- One of four sliding pads at the mouth of a telescopic arm; one sits on each inside wall of the outer tube, and the inner tube slides on it.
- Outer tube: 40 mm square inside, 2.5 mm wall, with a 12 mm hole through the wall at each pad, 13 mm from the tube's mouth.
- Inner tube: 35 mm square outside, anodised. Play wanted: 0.1 to 0.2 mm per pair of pads.
- A 0.2 mm shim lies between pad and wall, and is changed to suit the tubes.
- A collar outside the tube is held by an M4 screw that reaches through the wall into each pad. The pad must stay put before that screw is in.
- Load: about 800 N on one pad at full reach; slow strokes of 300 mm.
- Dust and some rain; no oiling. 160 a year.

Acetal slides dry on anodised aluminium and hardly swells in rain, so the pads need no grease to collect dust. Between the tubes there is (40 − 35) / 2 = 2.5 mm. A 2.2 mm pad and the 0.2 mm shim leave 0.1 mm a side.

The face is 24 × 20 mm. Less its hole that is about 460 mm², so 800 N gives 1.7 MPa, which is low for acetal at this speed.

On the back stands a 12.15 mm peg, a light press in the tube's hole. It holds the pad during assembly and takes the sliding drag in the wall, not in the screw. It ends flush with the tube's outside. A 5 mm hole through the peg takes a heat-set M4 insert for the collar's screw, since a thread in so little plastic would strip. The pad is milled from sheet.

CAD program (build123d, mm):

```python
"""Front pad."""

from math import radians, sin, tan
from build123d import *

OUTER_TUBE = (45, 45, 2.5, 4)
SLIDE_PAD = (24, 20, 2.2)
SHIM_T = 0.2  # under each slide pad; picked in equal pairs from shim stock of 0.05 to 0.5, so that each pair of tubes slides with 0.1 to 0.2 of play
PAD_PEG_D = 12
PZ = (0, 0, 1)
CUT = Mode.SUBTRACT


def facing(point, out):
    return Plane(origin=point, z_dir=out).location


def outline(corners):
    """A polygon through (x, y) or (x, y, corner radius)."""
    spots, stops = [Vector(c[0], c[1]) for c in corners], []
    for k, corner in enumerate(corners):
        here, r = spots[k], corner[2] if len(corner) > 2 else 0
        back, on = (spots[k - 1] - here).normalized(), (spots[(k + 1) % len(spots)] - here).normalized()
        half = radians(back.get_angle(on)) / 2
        stops.append([here + back * r / tan(half), here + (back + on).normalized() * (r / sin(half) - r), here + on * r / tan(half)] if r else [here])
    return closed(stops)


def closed(stops):
    with BuildSketch() as sketch:
        with BuildLine():
            for here, following in zip(stops, stops[1:] + stops[:1]):
                if len(here) == 3:
                    ThreePointArc(*here)
                if (Vector(here[-1]) - Vector(following[0])).length > 1e-5:
                    Line(here[-1], following[0])
        make_face()
    return sketch.sketch


def rect(x0, x1, y0, y1, r=0):
    return outline([(x0, y0, r), (x1, y0, r), (x1, y1, r), (x0, y1, r)])


def centred(x, y, r=0):
    return rect(-x, x, -y, y, r)


def disc(d, x=0, y=0):
    with BuildSketch() as sketch:
        with Locations((x, y)):
            Circle(d / 2)
    return sketch.sketch


def slab(sketches, z0, z1, mode=Mode.ADD, on=Location()):
    on = on.location if isinstance(on, Plane) else on
    faces = [f for s in (sketches if isinstance(sketches, list) else [sketches]) for f in (on * Pos(0, 0, z0) * s).faces()]
    extrude(faces, amount=z1 - z0, dir=Plane(on).z_dir, mode=mode)


def turned(profile, mode=Mode.ADD, on=Location()):
    """A revolve of (radius, z) about Z of one frame or of several."""
    with BuildPart(mode=Mode.PRIVATE) as round_body:
        revolve((Plane.XZ * outline(profile)).faces(), Axis.Z)
    add([frame * round_body.part for frame in (on if isinstance(on, list) else [on])], mode=mode)


def steps(z0, *stages, ends=(0, 0)):
    """One side of a turned profile from (diameter, z where it ends); ends: the chamfers, negative in a bore."""
    profile = []
    for d, z in stages:
        profile += [(d / 2, profile[-1][1] if profile else z0), (d / 2, z)]
    (r0, _), (r1, z1), (a, b) = profile[0], profile[-1], ends
    return ([(r0 - a, z0), (r0, z0 + abs(a))] if a else profile[:1]) + profile[1:-1] + ([(r1, z1 - abs(b)), (r1 - b, z1)] if b else profile[-1:])


def shaft(z0, *stages, ends=(0, 0), mode=Mode.ADD, on=Location()):
    turned([(0, z0), *steps(z0, *stages, ends=ends), (0, stages[-1][1])], mode, on)


def bore(z0, *stages, ends=(0, 0), on=Location()):
    shaft(z0, *stages, ends=(-ends[0], -ends[1]), mode=CUT, on=on)


def drill(points, out, d, depth):
    bore(-depth, (d, 0), on=[facing(p, out) for p in points])


with BuildPart() as pad:
    slab(centred(SLIDE_PAD[0] / 2, SLIDE_PAD[1] / 2, 2), -SHIM_T - SLIDE_PAD[2], -SHIM_T)
    slab(disc(PAD_PEG_D + 0.15), -SHIM_T, OUTER_TUBE[2])  # the peg holds it in the tube's wall until the collar's screw is in
    drill([(0, 0, OUTER_TUBE[2])], PZ, 5, 6)  # for a heat-set insert M4

result = pad.part
```
